One shaft carries a cable drum, winds two return springs and drives a damper. Distances in mm from the drum's rear face, + toward its front cover:

- Drum: 10 mm bore, 0 to 7.5; fixed to the shaft.
- Front bush: 6.03 bore, 13 to 18; its flange takes end thrust.
- Rear bush: 16.03 bore, -0.2 to -16.2.
- Spiral springs: -20.25 to -35.25 and -36.25 to -51.25, half a turn apart. Each ends inside in a tang 0.6 thick, bent inward at 1.2 radius, that reaches to 3.9 from the axis. They start on a 16 mm core.
- Lid with an 8 mm hole: -51.5 to -58.5.
- Damper with a 6 mm hexagon hole: to -68.5.
- Beyond it, a 6 mm socket needs at least 8 mm of hold.

The springs turn it with 1.6 N m; a jam may put 3 N m on the tail. It turns less than once each way. 20 a year.

The diameters step down both ways from the 16 mm core, so everything slides on from the ends. The core is ground to 15.98 mm and serves as bearing journal and spring arbor in one.

Two opposite slits, 2 mm wide, run along the arbor, one for each spring's tang. Their mouths open at 45°, since a sharp corner would crack the tang at its bend. The floors leave 7.4 mm of core, which sees about 20 MPa of shear at 1.6 N m.

The drum's seat is 10.03 mm, a press fit. Its shoulder ends 0.2 mm short of the front bush's flange, for end float. The front journal is 5.98 mm.

The tail is a 6 mm hexagon that fits damper and socket alike, 10 mm proud of the damper. At 3 N m it sees about 74 MPa. C45 is turned, milled, ground and blackened.

CAD program (CadQuery, mm):

```python
"""Drum shaft. Each spring's tang lies in a slit of the arbor, whose mouth is eased for its bend; the tail drives the damper.
The drum's rear face lies at z = -5; z points toward the front cover."""

from math import sqrt
import cadquery as cq

LEAD_IN = 0.4
BACK_Z = -17
COVER_IN = 10
DRUM_FOOT = -5
DRUM_BORE = 10
DRUM_BUSH = (6.03, 8, 3, 12, 2)
END_FLOAT = 0.2
SEAT_PRESS = 0.03
ARBOR_D, SLIT_W, SLIT_FLOOR, SLIT_MOUTH = 16, 2, 3.7, 2.5
TAIL_FLATS = 6
TAIL_FREE = 10
SPRING_W = 15
SPRING_GAP = 0.25
DIVIDER = (16.5, 63.5, 0.5)
CUP_FLOOR = 8
CUP_LID_T = 5
CUP_SPIGOT = 2
DAMPER_T = 10
SHAFT_D = 6
SHAFT_PLAY = 0.02
SIDES = (-1, 1)


def spun(section):
    """Revolves a half section (radius, height) about the z axis."""
    return cq.Workplane("XZ").polyline(section).close().revolve(360, (0, 0, 0), (0, 1, 0))


CUP_IN = BACK_Z - CUP_FLOOR
DIVIDER_Z = CUP_IN - SPRING_W - 2 * SPRING_GAP - DIVIDER[2]
SPRING_Z = [z - SPRING_GAP - SPRING_W for z in (CUP_IN, DIVIDER_Z)]
CUP_RIM = SPRING_Z[1] - SPRING_GAP - CUP_SPIGOT
CUP_OUT = CUP_RIM - CUP_LID_T
DRUM_SHAFT_Z = (CUP_OUT - DAMPER_T - TAIL_FREE, COVER_IN + DRUM_BUSH[2])
ARBOR_Z, THRUST_Z = SPRING_Z[1], COVER_IN - DRUM_BUSH[4] - END_FLOAT
TAIL_CHAMFER = [(TAIL_FLATS / 2 - LEAD_IN, DRUM_SHAFT_Z[0]), (TAIL_FLATS / 2 + 0.6, DRUM_SHAFT_Z[0] + LEAD_IN + 0.6)]

r, seat, arbor, (tail, top) = (SHAFT_D - SHAFT_PLAY) / 2, (DRUM_BORE + SEAT_PRESS) / 2, (ARBOR_D - SHAFT_PLAY) / 2, DRUM_SHAFT_Z
half, mouth = SLIT_W / 2, ARBOR_D / 2 - SLIT_MOUTH
slit = [(SLIT_FLOOR, half), (mouth + half, half), (ARBOR_D / 2, SLIT_MOUTH)]

shaft = (
    cq.Workplane("XY", origin=(0, 0, tail))
    .polygon(6, 2 * TAIL_FLATS / sqrt(3))
    .extrude(ARBOR_Z - tail)
    .cut(spun([*TAIL_CHAMFER, (TAIL_CHAMFER[1][0], tail)]))
    .union(spun([
        (0, ARBOR_Z), (arbor - LEAD_IN, ARBOR_Z), (arbor, ARBOR_Z + LEAD_IN), (arbor, DRUM_FOOT),
        (seat, DRUM_FOOT), (seat, THRUST_Z - LEAD_IN), (seat - LEAD_IN, THRUST_Z),
        (r, THRUST_Z), (r, top - LEAD_IN), (r - LEAD_IN, top), (0, top),
    ]))
)
for s in SIDES:
    edge = [(s * out, y) for out, y in slit]
    slot = (
        cq.Workplane("XY", origin=(0, 0, ARBOR_Z))
        .polyline(edge + [(x, -y) for x, y in reversed(edge)])
        .close()
        .extrude(CUP_IN - ARBOR_Z)
    )
    slot_end = (
        cq.Workplane("XY", origin=(0, 0, CUP_IN))
        .polyline([(s * SLIT_FLOOR, 0), *edge, (s * ARBOR_D / 2, 0)])
        .close()
        .revolve(360, (0, 0, 0), (1, 0, 0))
    )
    shaft = shaft.cut(slot).cut(slot_end)

result = shaft
```
